A coil spring on an 8 mm shaft loads an overload clutch with 625 N, rising to 729 N when it slips, and this part passes that force to a ball bearing's inner ring, in the open where water and dirt reach it. Taking the spring's end as datum, with the spring 15 mm outside and 9 mm inside, the bearing's face is 8.9 mm away and its inner ring is 10.6 mm in diameter. The part is slid on from the bearing's side, through a 14.3 mm bore that lies from 3.9 to 8.9 mm; the clutch's force must be trimmed at assembly, and 200 are needed a year.

It is a flanged sleeve, turned and parted from 316 bar because it stands in the wet.

The flange has to support a 15 mm spring yet pass a 14.3 mm bore, so it is 14 mm across. The wire's middle runs at 12 mm, well inside that edge. At 3 mm thick the flange ends before the bore begins.

Beyond it a nose of 10.2 mm reaches the bearing. That is smaller than the 10.6 mm inner ring, so it can't rub on the outer parts. The bore is 8.1 mm, a sliding fit on the shaft. The nose's ring is π/4 x (10.2² − 8.1²) = 30 mm², so 729 N gives 24 MPa.

The overall length sets how far the spring is pressed. Facing a little off it lowers the force, so a clutch that is too tight can be trimmed with one lathe cut and without shims. With a nominal spring 8.9 mm gives 625 N, but a part of that length would leave a clutch with a weaker one too loose. So the nose is 1 mm longer, for 9.9 mm overall, and is faced to suit each clutch. The clutch lifts 1.2 mm as it slips, so the spring's rate is (729 − 625) / 1.2 = 87 N/mm, and the extra millimetre gives 87 N, or 14%, to trim away.

The part in CadQuery (millimetres):

```python
"""Spring seat."""

import cadquery as cq

HUB_Y = (-16, -1.6)
ARM_SHAFT_D = 8
ARM_BEARING_AT = 41.5
TRIM = 1  # spare length of the nose, which is faced to suit each clutch
NOSE_END = ARM_BEARING_AT + TRIM
COIL_L = 34.2
SPRING_SEAT_AT, SPRING_SEAT_D, SPRING_SEAT_T, SPRING_SEAT_NOSE = HUB_Y[1] + COIL_L, 14, 3, 10.2

SPRING_SEAT_BORE = ARM_SHAFT_D + 0.1

seat = (
    cq.Workplane("XY")
    .circle(SPRING_SEAT_D / 2)
    .extrude(SPRING_SEAT_T)
    .faces(">Z")
    .workplane()
    .circle(SPRING_SEAT_NOSE / 2)
    .extrude(NOSE_END - SPRING_SEAT_AT - SPRING_SEAT_T)
    .faces(">Z")
    .workplane()
    .hole(SPRING_SEAT_BORE)
)

result = seat
```
